This conductor carries 0.5 A between a flat cell and the circuit board above it, one at each pole, so 100,000 are needed a year. Measured from the top edge of the 1.2 mm board, the cell's terminal face stands 0.5 mm outside the edge and is 6 mm wide, reaching from 2.35 to 5.35 mm below the board's top face, where the circuit's copper is. A housing wall stands 1.3 mm beyond the terminal and its floor 7 mm below the board's top. The tab goes onto the board first, and the cell is then laid against it; air reaches 40 °C.

A strip with a single bend joins the two faces. I stamp it from nickel silver strip, 0.15 mm thick and 6 mm wide, in a progressive die. Solder holds it to the board and a spot weld to the cell; thin strip of this fairly resistive metal welds easily. Its resistance is still small: 0.29 µΩm x 8.9 mm / 0.9 mm² = 2.9 mΩ, or 1.4 mV at 0.5 A.

The foot is 3.3 mm long, of which 2.8 mm lies on the board and gives 17 mm² to solder. The leg drops 5.6 mm and so covers the terminal's full height. The die's 1.5 mm pilot hole lies from 0.75 to 2.25 mm down, just above the terminal, where it takes nothing from the weld. The tab is symmetrical across its width, so one shape serves both poles.

CAD program (CadQuery, mm):

```python
"""Cell tab. Origin: where the inner faces of foot and leg meet."""

import cadquery as cq

TAB_W, TAB_T, TAB_R, TAB_FOOT = 6, 0.15, 0.2, 3.3
TAB_DROP, TAB_HOLE, TAB_HOLE_DOWN = 5.6, 1.5, 1.5

tab = (
    cq.Workplane("YZ")
    .moveTo(TAB_R, 0)
    .lineTo(TAB_FOOT, 0)
    .lineTo(TAB_FOOT, TAB_T)
    .lineTo(TAB_R, TAB_T)
    .tangentArcPoint((-TAB_T, -TAB_R), relative=False)
    .lineTo(-TAB_T, -TAB_DROP)
    .lineTo(0, -TAB_DROP)
    .lineTo(0, -TAB_R)
    .tangentArcPoint((TAB_R, 0), relative=False)
    .close()
    .extrude(TAB_W / 2, both=True)
)
hole = cq.Workplane("XZ").center(0, -TAB_HOLE_DOWN).circle(TAB_HOLE / 2).extrude(TAB_T)

result = tab.cut(hole)
```
